- The grip by which a gloved hand swings a laboratory valve through 60°.
- Datum: the valve's axis. The handle stands on a flat of an aluminium knob, 19.8 mm from the axis. The flat is 14 mm wide and 15.5 mm long in the direction of the axis.
- In the middle of the flat is an M6 thread, 8.3 mm deep before it breaks into a cup that must stay clear.
- The handle's centre line lies 8 mm behind the knob's front face, and it may stand up to 4 mm in front of that face. Its tip may reach 60 mm from the axis.
- Normal force 26 N; worst case 150 N sideways, 39.7 mm from the axis.
- Wiped with ethanol; splashes of other solvents.
- 3,000 a year.

A hand wants a warm, solvent-proof grip, and 3,000 a year pays for a simple mould. Phenolic is compression moulded; it does not soften or craze under ethanol and acetonitrile splashes.

- The handle is 34 mm long, so its tip is 54 mm from the axis.
- It is 22 mm across at the widest and tapers to 14.8 mm at the tip. Two flats thin it to 16.8 mm, so it stands only 0.4 mm in front of the knob.
- The mould parts at the widest line, 5.7 mm above the foot. The flats have 1° of draft both ways.
- An M6 × 35 screw runs through it, its head sunk in the tip. The seat is 27 mm up, so 8 mm of thread enters the knob and stops 0.3 mm short of the cup.
- The 14.4 mm foot covers the flat's width. At 150 N its bending stress is 150 × 19.9 / 278 = 11 MPa, low for phenolic.

The part in OpenSCAD (millimetres):

```openscad
// Handle. Stands on its foot; the mould parts at its widest.

$fn = 96;

HANDLE_L = 34;
HANDLE_D = 22;
HANDLE_TIP_D = 14.8;
HANDLE_FOOT_D = 14.4;
HANDLE_BEVEL = 3.6;
HANDLE_WAIST = 5.7;
HANDLE_BEVEL_D = 21;
HANDLE_T = 16.8;
HANDLE_ROUND = 0.8;
DRAFT = 1;
HANDLE_HOLE_D = 6.4;
HANDLE_SEAT = 27;
HANDLE_RECESS_D = 11.5;

eps = 0.01;
lean = tan(DRAFT);

// Round body, with its tip's rim rounded.
module body() {
    slope = atan((HANDLE_D - HANDLE_TIP_D) / 2 / (HANDLE_L - HANDLE_WAIST));
    round_x = HANDLE_TIP_D / 2 - HANDLE_ROUND * (1 - sin(slope)) / cos(slope);
    round_z = HANDLE_L - HANDLE_ROUND;
    steps = 24;
    rim = [for (i = [0:steps])
        let (a = slope + (90 - slope) * i / steps)
        [round_x + HANDLE_ROUND * cos(a), round_z + HANDLE_ROUND * sin(a)]];

    rotate_extrude()
        polygon(concat(
            [[0, 0], [HANDLE_FOOT_D / 2, 0], [HANDLE_BEVEL_D / 2, HANDLE_BEVEL], [HANDLE_D / 2, HANDLE_WAIST]],
            rim,
            [[0, HANDLE_L]]
        ));
}

// The space between the two flats.
module flats() {
    side = [for (z = [-eps, HANDLE_WAIST, HANDLE_L + eps])
        [HANDLE_T / 2 - lean * abs(z - HANDLE_WAIST), z]];

    rotate([90, 0, 0])
        linear_extrude(2 * HANDLE_D, center = true)
            polygon(concat(side, [for (i = [2:-1:0]) [-side[i][0], side[i][1]]]));
}

// Hole from the foot to the seat, and the recess above it.
module bore() {
    recess = HANDLE_L - HANDLE_SEAT;
    foot_r = HANDLE_HOLE_D / 2 + lean * HANDLE_SEAT / 2;

    rotate_extrude()
        polygon([
            [0, -eps],
            [foot_r, -eps],
            [foot_r, 0],
            [HANDLE_HOLE_D / 2, HANDLE_SEAT],
            [HANDLE_RECESS_D / 2 - lean * recess, HANDLE_SEAT],
            [HANDLE_RECESS_D / 2, HANDLE_L],
            [HANDLE_RECESS_D / 2, HANDLE_L + eps],
            [0, HANDLE_L + eps]
        ]);
}

difference() {
    intersection() {
        body();
        flats();
    }
    bore();
}
```
